A concrete screed's head comes off for narrow doorways. Two of these parts, fixed to its crossbeam, hang it on a 30 mm bar across the machine; a 20 mm pin 150 mm below the bar then locks it.

With the bar's axis as datum, the crossbeam's rear wall lies 31 mm ahead and runs from 165 to 70 mm below. Its top runs forward from there. To come off, the head rises 36 mm and moves away forwards.

The hung parts weigh 158 kg with clinging concrete. The machine works in reverse, so the concrete drags the head forwards: 1.5 kN, acting 741 mm below the bar, puts 7.4 kN on the pin and 5.9 kN on the bar, shared by the two. Grout gets everywhere. The maker needs 80 a year.

Every load lies in one upright plane, so I use a flat profile laser-cut from 10 mm S355. It wraps the crossbeam's rear top corner and is welded along wall and top, which carries the load into two faces.

The bar sits in a 30.3 mm seat with 25 mm of metal above it. Behind it a short lip hangs 12 mm below the bar's axis. To clear the bar the lip must rise 27 mm, so a 36 mm lift leaves 9 mm to spare.

Drag presses the bar forward into the body of the hook, not against the lip. Near the beam's top that body is about 80 mm deep: 2.95 kN × 60 mm / 10,700 mm³ = 17 MPa. The pin's 20.3 mm hole bears 3.7 kN / 200 mm² = 19 MPa and has 20 mm of plate behind it. Powder coat covers all but the bearing surfaces.

The model, in CadQuery:

```python
"""Hook, in side view: x points forward and y up, from the floor under the machine's steering pivot. The bar's axis lies at (COUPLING_Y, COUPLING_Z)."""

import cadquery as cq

SLIP = 0.3  # on a cut hole that takes a pin or a tube
PLATE = 10
LINK_PIN = 20
COUPLING_Y = 1119
COUPLING_Z = 965
LOCK_Z = 815
COUPLING_D = 30
HEAD_Y = 1200
BEAM_HALF_Y = 50
BEAM_WAIST = (200, 895)

BEAM_BACK = HEAD_Y - BEAM_HALF_Y

r, back, top = COUPLING_D / 2 + SLIP / 2, COUPLING_Y - 30, COUPLING_Z + 40
hook = (
    cq.Workplane("XY")
    .moveTo(BEAM_BACK, LOCK_Z - 32)
    .lineTo(BEAM_BACK, BEAM_WAIST[1])
    .lineTo(HEAD_Y + 20, BEAM_WAIST[1])
    .lineTo(BEAM_BACK + 10, top)
    .lineTo(back + 15, top)
    .lineTo(back, top - 20)
    .lineTo(back, COUPLING_Z - 12)
    .lineTo(COUPLING_Y - r, COUPLING_Z - 12)
    .lineTo(COUPLING_Y - r, COUPLING_Z)
    .threePointArc((COUPLING_Y, COUPLING_Z + r), (COUPLING_Y + r, COUPLING_Z))
    .lineTo(COUPLING_Y + r, COUPLING_Z - 60)
    .lineTo(back, LOCK_Z + 30)
    .lineTo(back, LOCK_Z - 10)
    .lineTo(back + 22, LOCK_Z - 32)
    .close()
    .extrude(PLATE)
)
pin_hole = cq.Workplane("XY").center(COUPLING_Y, LOCK_Z).circle((LINK_PIN + SLIP) / 2).extrude(PLATE)

result = hook.cut(pin_hole)
```
